Needed: 20,000 a year, two for each drive shaft. Each joins one end of the shaft's tube to a cross joint. All distances run from the joint's centre.

- Tube: S355 steel, 35 mm outside, welded on. Its end lies 51 mm away, and its bore is 30.000 to 30.021 mm for 13 mm.
- Two opposite bearing cups, 25.026 to 25.035 mm across, reach from 14.3 to 31.5 mm out. They must stay put and stay round.
- A snap ring on each cup, 28.5 mm across, pushes outward on a face 21.5 mm out.
- The cross, 56 mm over its tips, enters before the cups.
- The facing yoke's ears, 34 mm wide, reach 33 mm out and 17 mm past the centre, and must swing 20°.
- Peak torque is 135 N m, or 3.0 kN on each cup. A factor of 1.5 against yield is wanted.

The weld decides the steel: S355 is low enough in carbon to weld to the tube without trouble. The yoke is forged lying flat, with the dies parting through both ears, then turned, milled and bored.

A 30.05 mm spigot, 12 mm long, presses into the tube and centres it. A 39.5 mm collar gives the tube a shoulder and the weld a landing. The weld is 38 mm from the nearest edge of the cup bores, which keeps heat away from them.

The crotch lies 26 mm from the joint's centre and lets the facing ears swing about 27°. The ears are 34 mm wide, which leaves 4.5 mm round each 25 mm bore. Their tips are bevelled inside, above 14.5 mm, to let the cross tilt in.

The cup bores are 25.010 to 25.023 mm, because bores from 25.000 mm would miss the factor of 1.5. The tightest fit would then be a 25.035 mm cup in a 25.000 mm bore. A rigid cup would stretch the ear to 210,000 x 0.035 / 25 = 294 MPa, but the cup gives too. It gives least at its solid floor, 28 mm out. There, with 34 mm ears, the pressure would be at most 294 / (3.35 + 1) = 68 MPa and the hoop stress 3.35 x 68 = 227 MPa, together equivalent to 267 MPa. Peak torque adds about 35 MPa: 3.0 kN over two walls of 4.5 x 9.5 mm. That would make 302 MPa against a yield of 355 MPa, a factor of 1.2.

In the wider bores the cups still press in by 0.003 to 0.025 mm, and the tightest gives 191 + 35 = 226 MPa, a factor of 1.6.

The part in CadQuery (millimetres):

```python
"""Tube yoke."""

import math
import cadquery as cq

DRAFT = 5
EDGE_R = 2
STOCK, DOME, DOME_R = 1.5, 3.8, 36  # machined away: on a face, and on a stub's domed end
BORE_D = 25.01  # to 25.023; in a 25.000 bore the tightest cup would overstress the ears
EAR_R, EAR_OUT, EAR_L, EAR_EDGE, CROWN = 17, 33, 18, 3, 2.7
EAR_IN, SEAT_DEEP, SEAT_R = 21.5, 17, 2  # milled seats of the snap rings
SEAT_TOP = 14.5  # above this an ear's tip is bevelled inside, for the cross to tilt past
BORE_TO, BORE_LEAD = 31, 30  # from here outward a cone of so many degrees a side leads the cup in
FORK_IN, CROTCH, CROTCH_R = 19, 26, 15
TUBE_END = 51
COLLAR_D, COLLAR_W = 39.5, 5
SPIGOT_D = 30
SPIGOT_L = 12
SPIGOT_TIGHT = 0.05
SPIGOT_LEAD = 0.6
SPIGOT_LEAD_L = 2
TUBE_SHOULDER = [(23, 32.5, 17, 3.5, 3.5), (28, 30.5, 17, 4, 4), (32, 27, 17, 4.5, 6), (36, 22, 17, 5, 9),
                 (40, 18.5, 17.5, 5, 13), (44, 17.5, 17.5, 5, 15), (48, 17.5, 17.5, 5, 15)]
SLOPE = math.tan(math.radians(DRAFT))


def turned(*points):
    """A solid of revolution about z, from (radius, z) points; a third number rounds that corner."""
    profile = cq.Sketch().polygon([p[:2] for p in (*points, points[0])])
    for r, z, corner in (p for p in points if len(p) == 3):
        profile = profile.reset().vertices(cq.selectors.NearestToPointSelector((r, z, 0))).fillet(corner)
    return cq.Workplane("XZ").placeSketch(profile.reset()).revolve(360, (0, 0, 0), (0, 1, 0))


def section(depth, wide, thick, crown, corner):
    """Across a fork: flat toward the dies, crowned at the parting for draft."""
    crown_r = (thick**2 + crown**2) / (2 * crown)
    lean = math.asin((thick - corner) / (crown_r - corner))  # where the crown runs into the corner
    side_x, side_y = wide - crown_r + crown_r * math.cos(lean), crown_r * math.sin(lean)
    flat_x = wide - crown_r + (crown_r - corner) * math.cos(lean)
    middle = (lean + math.pi / 2) / 2
    mid_x, mid_y = flat_x + corner * math.cos(middle), thick - corner + corner * math.sin(middle)
    return (
        cq.Workplane("XY", origin=(0, 0, -depth))
        .moveTo(side_x, -side_y)
        .threePointArc((wide, 0), (side_x, side_y))
        .threePointArc((mid_x, mid_y), (flat_x, thick))
        .lineTo(-flat_x, thick)
        .threePointArc((-mid_x, mid_y), (-side_x, side_y))
        .threePointArc((-wide, 0), (-side_x, -side_y))
        .threePointArc((-mid_x, -mid_y), (-flat_x, -thick))
        .lineTo(flat_x, -thick)
        .threePointArc((mid_x, -mid_y), (side_x, -side_y))
        .close()
    )


def on_fork_rim(edge):
    """Whether an edge runs where the gap between the ears breaks out of the forging."""
    c = edge.Center()
    return abs(c.x) < FORK_IN + EDGE_R and abs(c.y) > 0.6 * EAR_R and c.z > -CROTCH - EDGE_R


def forged_fork(shoulder, ring_d, ring_w, ring_end, stub_d, stub_end):
    """Two ears on x, a shoulder, a raised ring and a stub down z; the dies part on y = 0."""
    ears = section(0, EAR_OUT, EAR_R, CROWN, EAR_EDGE)
    half = cq.Sketch().face(ears.val()).push([(0, EAR_R)]).rect(4 * EAR_OUT, 2 * EAR_R, mode="i").reset()
    sections = [section(EAR_L, EAR_OUT, EAR_R, CROWN, EAR_EDGE), *(section(*row) for row in shoulder)]

    gap = []
    for y in (-EAR_OUT, 0, EAR_OUT):
        flare = abs(y) * SLOPE
        gap.append(
            cq.Sketch()
            .rect(2 * (FORK_IN + flare), 2 * (2 * CROTCH + flare))
            .vertices()
            .fillet(CROTCH_R + flare)
            .reset()
            .moved(cq.Location((0, CROTCH, y)))
        )

    fork = (
        cq.Workplane(obj=cq.Solid.makeLoft([s.val() for s in sections]))
        .union(ears.extrude(-EAR_L))
        .union(cq.Workplane("XY").placeSketch(half).revolve(180, (0, 0, 0), (1, 0, 0)))
        .cut(cq.Workplane("XZ").placeSketch(*gap).loft(ruled=True))
        .edges().filter(on_fork_rim).fillet(EDGE_R)
    )
    r, stub, end = ring_d / 2, stub_d / 2 + STOCK, stub_end + DOME
    return fork.union(
        turned((0, ring_w - ring_end + r / 2), (r, ring_w - ring_end - 0.5, EDGE_R), (r, -ring_end - 0.5, EDGE_R), (stub, -ring_end - 2 * STOCK, EDGE_R),
               (stub, -stub_end - 0.5, EDGE_R), (0.4 * stub, -end, DOME_R), (0, -end))
    )


def ear_cuts():
    """Seats for the snap rings, and both cup bores in line with their lead-ins."""
    r, flare = BORE_D / 2, STOCK + CROWN
    mouth = [(r, BORE_TO), (r + flare * math.tan(math.radians(BORE_LEAD)), BORE_TO + flare), (0, BORE_TO + flare)]
    side = [(EAR_IN, -SEAT_DEEP), (EAR_IN, SEAT_TOP), (EAR_IN + EAR_R, SEAT_TOP + EAR_R)]
    seats = (
        cq.Sketch()
        .polygon([*side, *((-x, z) for x, z in side[::-1]), side[0]])
        .vertices("<Y")
        .fillet(SEAT_R)
        .reset()
    )
    bores = turned(*mouth, *((x, -z) for x, z in mouth[::-1])).rotate((0, 0, 0), (0, 1, 0), 90)
    return cq.Workplane("XZ").placeSketch(seats).extrude(EAR_OUT, both=True).union(bores)


def tube_forging():
    return forged_fork(TUBE_SHOULDER, COLLAR_D, COLLAR_W, TUBE_END, SPIGOT_D, TUBE_END + SPIGOT_L)


r, end = (SPIGOT_D + SPIGOT_TIGHT) / 2, TUBE_END + SPIGOT_L
yoke = (
    tube_forging()
    .cut(turned((COLLAR_D, -TUBE_END), (r, -TUBE_END), (r, SPIGOT_LEAD_L - end), (r - SPIGOT_LEAD, -end), (0, -end), (0, -2 * end), (COLLAR_D, -2 * end)))
    .cut(ear_cuts())
)

result = yoke
```
